Inside a drone's foam wing, one part must join two carbon cross tubes to the fuselage mount. The datum is the midpoint between the two M5 wing bolts, on the wing's flat underside; the bolts stand 50 mm each side and the foam is 34 mm thick there. The tubes run across the wing: 17.95 mm in diameter, 17 mm ahead and 13 mm up, and 15.95 mm, 78 mm behind and 11.5 mm up. The mount bears 52 mm ahead and 56 mm behind, and has 7 mm pins, 12 mm high, 42 mm ahead of the datum and 50 mm each side. Two connectors, 9 mm each side and 31 mm behind, have bodies 10.6 x 41.3 mm, screws 47 mm apart and flange backs 8.3 mm up; their wires leave sideways. A 3 g gust lifts with 150 N. We build 200 aircraft a year.

Lift has to pass from tubes to bolts without crushing foam. Two 4.5 mm ribs, one in line with each bolt, do that directly. Each has collars 12 mm long around both tubes, bored 0.25 mm larger than the tubes to leave room for glue. If the front tube took all the load, 75 N on 12 x 18 mm would be 0.35 MPa.

The bolt posts are 34.5 mm high, just above the foam, so the bolts tighten on nylon. The ribs' lower edges run past both bearing points.

One pin hole is round, 7.3 mm; the other is a slot 1 mm longer across the wing. The pins locate the wing, yet a small error in their spacing does not jam it.

Two 2 mm webs join the ribs and carry a 3 mm shelf at 8.3 mm for the connectors. Windows of 20 x 12 mm in the ribs pass the wires.

Collars, posts and crossing webs would need a complicated mould. At 200 a year, printing PA12 powder makes them in one piece without a tool.

The part in CadQuery (millimetres):

```python
"""Wing saddle. Two ribs that take both cross tubes, the wing bolts and the mount's pins, with the shelf for the connectors between them.

The origin lies on the wing's flat underside, 22 mm ahead of the midpoint between the bolts; y runs aft.
"""

import cadquery as cq

PLAY, BORE_PLAY = 0.3, 0.2
TAPPING_L = 9.5
TAPPING_PILOT = 1.7
TAPPING_BOSS = 6
MAIN_SPAR, REAR_SPAR = (5, 13, 18, 16, 900), (100, 11.5, 16, 8, 850)
SPARS = (MAIN_SPAR, REAR_SPAR)
BOLT_X = 50
BOLT_Y = 22
BOLT_POST_D = 12
BOLT_POST_H = 34.5
SADDLE_RIB = [(-34, 0), (111, 0), (111, 17), (106, 21), (80, 25), (30, 27), (-9, 26), (-34, 14)]
SADDLE_RIB_T, SADDLE_COLLAR_WALL, SADDLE_WEB_Y, SADDLE_WEB_H = 4.5, 2.5, 29, 21
WING_PIN_Y = -20
WING_PIN_D = 7
WING_PIN_H = 12
PIN_BOSS_H = 14
DUCT_Y = 53
DSUB_FLANGE = (12.5, 53, 0.8)
DSUB_SCREWS = 47
DSUB_BODY = (10.6, 41.3)
DSUB_MATED = 6.7
DSUB_FLOAT = 0.4
ROOT_PLUG_X, ROOT_PLUG_Z = 9, DSUB_MATED + 2 * DSUB_FLANGE[2]


def post(d, height, x, y):
    return cq.Workplane(origin=(x, y, 0)).circle(d / 2).extrude(height)


def spar_pegs(extra):
    """Both spars' cylinders across the rib, wider than the tubes by extra."""
    pegs = cq.Workplane("YZ", origin=(inboard, 0, 0))
    for y, z, d, _, _ in SPARS:
        pegs = pegs.moveTo(y, z).circle((d + extra) / 2)
    return pegs.extrude(BOLT_POST_D)


inboard = BOLT_X - BOLT_POST_D / 2

shelf = cq.Workplane(origin=(0, DUCT_Y, ROOT_PLUG_Z)).box(
    ROOT_PLUG_X + 8, 2 * SADDLE_WEB_Y, 3, centered=(False, True, False)
)
webs = (
    cq.Workplane(origin=(0, DUCT_Y, 1))
    .rarray(1, 2 * SADDLE_WEB_Y - 2, 1, 2)
    .box(BOLT_X, 2, SADDLE_WEB_H - 1, centered=(False, True, False))
)
windows = (
    cq.Workplane("YZ", origin=(inboard, DUCT_Y, 14))
    .rarray(25, 1, 2, 1)
    .rect(20, 12)
    .extrude(BOLT_POST_D)
    .edges("|X")
    .fillet(3)
)

half = (
    cq.Workplane("YZ", origin=(BOLT_X - SADDLE_RIB_T / 2, 0, 0))
    .polyline(SADDLE_RIB)
    .close()
    .extrude(SADDLE_RIB_T)
    .union(post(BOLT_POST_D, BOLT_POST_H, BOLT_X, BOLT_Y))
    .union(post(BOLT_POST_D, PIN_BOSS_H, BOLT_X, WING_PIN_Y))
    .union(spar_pegs(2 * SADDLE_COLLAR_WALL))
    .union(shelf)
    .union(webs)
    .cut(post(5.8, BOLT_POST_H, BOLT_X, BOLT_Y))
    .cut(spar_pegs(BORE_PLAY))
    .cut(windows)
)

plug = cq.Workplane(origin=(ROOT_PLUG_X, DUCT_Y, ROOT_PLUG_Z))
screws = plug.rarray(1, DSUB_SCREWS, 1, 2)
dsub_body = (
    plug.rect(DSUB_BODY[0] + 2 * DSUB_FLOAT, DSUB_BODY[1] + 2 * DSUB_FLOAT)
    .extrude(TAPPING_L)
    .edges("|Z")
    .fillet(2)
)
half = (
    half.union(screws.circle(TAPPING_BOSS / 2).extrude(TAPPING_L))
    .cut(dsub_body)
    .cut(screws.circle(TAPPING_PILOT / 2).extrude(TAPPING_L))
)

# A round hole for one pin, a slot for the other
pin_hole = post(WING_PIN_D + PLAY, WING_PIN_H + 0.6, BOLT_X, WING_PIN_Y)
pin_slot = (
    cq.Workplane(origin=(-BOLT_X, WING_PIN_Y, 0))
    .slot2D(1 + WING_PIN_D + PLAY, WING_PIN_D + PLAY)
    .extrude(WING_PIN_H + 0.6)
)

result = half.mirror("YZ", union=True).cut(pin_hole).cut(pin_slot)
```
